A steel pusher, 47.9 mm in diameter, slides up and down through the breaker's deck under each pole. It needs a guide that runs dry and lines it up with the pole, not with the deck's hole.

Heights are from the deck's top face. The deck is 4.76 thick with a 57 mm hole. The pole stands on it and has a recess in its foot, 108.4 in diameter and 4 deep. The pusher's full diameter spans -35 to 13 when open and moves up 14.6.

A loose cross pin, 45 long, must never be able to slide out of the pusher; it sweeps from -4 to 17. Over the pusher hangs an insulator's skirt, 62 inside at its rim, at 7, and 60 at its ceiling, at 22.

With the breaker closed, a lever rubs on the pusher 47 below the deck under 2.0 kN; allow 0.2 × 2.0 = 0.4 kN sideways. Yearly quantity: 1500.

Guiding, centring and keeping a pin in are combined in one acetal ring, which slides on steel without grease. It is turned and bored from rod; 1500 a year need no mould.

The flange is 108 in diameter and 4 thick, so it fills the pole's recess, and the pole clamps it to the deck. The body below is 56 in the 57 hole. That play lets the recess decide the position.

The bore is 48.1 and runs from -18 to 18. When closed, the pusher's full diameter reaches down to -20.4, so all 36 mm guide it just when the side load is highest. With 0.4 kN acting 47 below the deck, the edge pressure is about 2 MPa.

Above the flange a collar 54 in diameter rises to 18. It covers the cross pin's whole sweep, so a pin that works loose meets the wall. It also stays 3 inside the skirt and 4 under its ceiling.

CAD program (CadQuery, mm):

```python
"""Pusher bush. Its flange is centred in the pole's foot, which clamps it to the deck. Its collar shuts the cross pin in over the whole stroke."""

import cadquery as cq

PUSHER_D = 48
PUSHER_BUSH_D, PUSHER_FLANGE, PUSHER_COLLAR = PUSHER_D + 8, (108, 4), (PUSHER_D + 6, 18)  # diameter, height


def make_ring(bore, outside, height):
    """A ring that stands on z = 0, the deck's top face, or hangs below it if the height is negative."""
    return cq.Workplane("XY").circle(outside / 2).circle(bore / 2).extrude(height)


def make_flanged_bush(bore, outside, length, collar_d, collar):
    return make_ring(bore, outside, -length).union(make_ring(bore, collar_d, collar))


bore = PUSHER_D + 0.1
result = make_flanged_bush(bore, PUSHER_BUSH_D, 18, *PUSHER_FLANGE).union(make_ring(bore, *PUSHER_COLLAR))
```
